A reverse osmosis membrane needs a throttle in its drain line. It keeps pressure on the membrane while a steady stream flushes it. We want 100 to 160 mL/min with 3.45 bar across it; supply pressure can reach 6.9 bar.

The throttle goes into the end of a bought acetal elbow's stem, 6.35 mm outside with a straight 4.2 mm bore. When the stem is pushed home in its port, 1 mm remains between its end and the port's shoulder, which has a 4 mm hole for the water. The throttle must stay in the stem when the elbow is pulled out, and no water may get round it. The water is cold and has already passed a carbon filter. Quantity: 50,000 a year.

One plain hole does the job. At 3.45 bar water leaves at 26.3 m/s, so a 0.4 mm orifice with a discharge coefficient of 0.7 passes 139 mL/min. Flow follows the square of the diameter, so the hole is drilled after moulding rather than left to a hair-thin core pin. The rest is injection-moulded acetal.

A 2 mm bore from the far end leaves only the 1 mm flange to drill. That flange is 6.35 mm across, fills the gap between stem and shoulder, and stops the water from pushing the insert down the stem.

Leakage round it matters more than strength. A gap of 0.02 mm all round a 4.2 mm bore is 0.26 mm², twice the orifice's area. A barb 4.5 mm across therefore crushes into the stem by 0.15 a side; it seals and also holds the insert in when the elbow is removed. The body tapers to 4.05 mm at its tip so that it starts easily.

CAD program (FreeCAD, mm):

```python
"""Flow control."""

from math import radians, tan

import FreeCAD as App
import Part
from FreeCAD import Vector

DRAFT = 0.6
TUBE = 6.35
ORIFICE, STEM_BORE, CONTROL_FLANGE, CONTROL_L, CONTROL_BORE = 0.4, 4.2, 1, 7, 2  # passes 140 mL/min at 3.45 bar
BARB = 0.15
BARB_Z = -2


def lean(height, angle=DRAFT):
    return abs(height) * tan(radians(angle))


def post(d, root, tip):
    """A drafted boss or core pin, d across at its tip."""
    return Part.makeCone(
        d / 2 + lean(tip - root), d / 2, abs(tip - root), Vector(0, 0, root), Vector(0, 0, tip - root)
    )


# crushes in the stem, so that no water passes the orifice by
barb = Part.makeCone(STEM_BORE / 2 - 0.1, STEM_BORE / 2 + BARB, 0.8, Vector(0, 0, BARB_Z - 0.8)).fuse(
    Part.makeCone(STEM_BORE / 2 + BARB, STEM_BORE / 2 - 0.1, 0.3, Vector(0, 0, BARB_Z))
)

control = Part.makeCylinder(TUBE / 2, CONTROL_FLANGE)
control = control.fuse(post(STEM_BORE - 0.15, 0, -CONTROL_L))
control = control.fuse(barb)
control = control.cut(post(CONTROL_BORE, -CONTROL_L, 0))
control = control.cut(Part.makeCylinder(ORIFICE / 2, CONTROL_L + 2 * CONTROL_FLANGE, Vector(0, 0, -CONTROL_L)))

result = control.removeSplitter()
Part.show(result)
```
